- Covers the near half of an arm's root beam, with its gusset, up to the beam's centre plane, where the far half's cover meets it.
- Datum: the column cover's front face (distances ahead of it) and the beam's mid-height.
- The column cover is open round the beam, 92.5 mm to each side and up to its top edge.
- Beam side: flat and upright, 89.6 mm from the centre plane at the datum, narrowing 4°.
- Gusset: 158 mm high at the datum, falling to 60 mm at 305 ahead.
- From 307 ahead a pivot cheek, 50 mm to each side, tops out at 85.3 mm.
- M6 threads in the beam's side at 25 and 317 ahead, 9 mm up.
- A parking pin's M8 stud at 72 ahead, 6 mm up; its 34 mm shoulder clamps what lies under it.
- Highest allowed: 188 mm.
- Visible, indoors; 40 a year.

A cover in plain view needs stiffness and a clean surface, not strength: 1.9 mm steel sheet, laser-cut, folded once and painted.

The roof slopes from 186 mm at the column to 88 at the front, 328 mm on. That line stays about 30 mm over the gusset and just clears the cheek. The side wall lies flat on the beam, follows its 4° taper and ends 6 mm below mid-height, enough to take both screws.

One folded channel over the whole beam would have walls at the column end as tall as it is wide, and the first would foul the press brake while the second is bent. So this half has one fold, and its roof ends at the centre plane, to be welded there and ground flush.

Two 6.6 mm holes take the M6 screws. A 10 mm slot, open at the bottom, straddles the pin's stud, so the welded cover lifts off once the screws are out and the pin, and the post on the far side, are slackened.

The part in FreeCAD (millimetres):

```python
"""Near shroud. The column cover's front face lies at x = -215, and ahead is -x; z = 0 is the beam's mid-height, y = 0 its centre plane."""

import math
import FreeCAD as App
import Part
from FreeCAD import Vector

SHEET, SHEET_R = 1.9, 2  # covers, and their inside bend radius
CLEAR = {3: 3.4, 4: 4.5, 5: 5.5, 6: 6.6, 8: 9, 10: 11, 12: 13.5, 16: 17.5}
DOWN = Vector(0, 0, -1)
FAR = Vector(0, 1, 0)
COLUMN_FRONT = -215
MAST_X = -50
BAR_T = 18.7
BLOCK_H = 45
RAIL_X = MAST_X - BAR_T
CARRIAGE_X = RAIL_X - BLOCK_H  # the carriage plate's back
CARRIAGE_T = 18.2
FLANGE_T = 18.6
STRIP = (30, 220, 1.3)  # two strips behind the flange, ground to the taper that sets the pivots plumb
FLANGE_X = CARRIAGE_X - CARRIAGE_T - STRIP[2] - FLANGE_T  # the root flange's front
ROOT_HALF = 94
ROOT_TAPER = 4
SHROUD_FRONT, SHROUD_FRONT_Z, SHROUD_REAR_Z, SHROUD_BOTTOM = -543, 88, 186, -6  # heights from the arm's middle
SHROUD_SCREW_XS, SHROUD_SCREW_Z = (-532, -240), 9
PARK_X = -287
PARK_Z = 6
PARK_NOTCH = 10


def root_half(x):
    """Half width over the root beam's sides."""
    return ROOT_HALF - (FLANGE_X - x) * math.tan(math.radians(ROOT_TAPER))


def on_root(x, z, side):
    return Vector(x, side * root_half(x), z)


def plate(points, thickness):
    """A prism on the polygon through the points; thickness is a vector."""
    return Part.Face(Part.makePolygon([*points, points[0]])).extrude(thickness)


s = -1

taper = math.radians(ROOT_TAPER)
wall = Vector(-math.sin(taper), s * math.cos(taper), 0)  # out of the root beam's side

slope = Vector(COLUMN_FRONT - SHROUD_FRONT, 0, SHROUD_REAR_Z - SHROUD_FRONT_Z)
up = slope.cross(FAR).normalize()
front = Vector(SHROUD_FRONT, 0, SHROUD_FRONT_Z) - up * SHEET
seam = [front, front + slope]
a, b = [p + FAR * (s * (root_half((p - up * SHEET_R).x) - SHEET_R / math.cos(taper))) for p in seam]
roof = plate([a, b, seam[1], seam[0]], up * SHEET)

# the bend between the roof and the side
section = Part.Face(Part.makePolygon([a, b, b + up * SHEET, a + up * SHEET, a]))
bend = section.revolve(a - up * SHEET_R, b - a, math.degrees(up.getAngle(wall)))

low = [on_root(x, SHROUD_BOTTOM, s) for x in (COLUMN_FRONT + 1, SHROUD_FRONT + 1)]
to_side = (wall - up) * SHEET_R  # across the bend's inside
side = plate([a + to_side, b + to_side, *low], wall * SHEET)
corners = [e for e in side.Edges if any(e.CenterOfMass.distanceToPoint(p + wall * (SHEET / 2)) < 0.01 for p in low)]
side = side.makeFillet(3, corners)

half = roof.fuse([bend, side]).removeSplitter()

# the notch for the parking pin
start = on_root(PARK_X, PARK_Z, s) - wall * (2 * SHEET)
across = wall.cross(DOWN) * (PARK_NOTCH / 2)
notch = [
    Part.makeCylinder(PARK_NOTCH / 2, 4 * SHEET, start, wall),
    plate([start - across, start + across, start + across + DOWN * 20, start - across + DOWN * 20], wall * (4 * SHEET)),
]

screws = [
    Part.makeCylinder(CLEAR[6] / 2, SHEET + 2, on_root(x, SHROUD_SCREW_Z, s) - wall, wall)
    for x in SHROUD_SCREW_XS
]

result = half.cut([*notch, *screws]).removeSplitter()
Part.show(result)
```
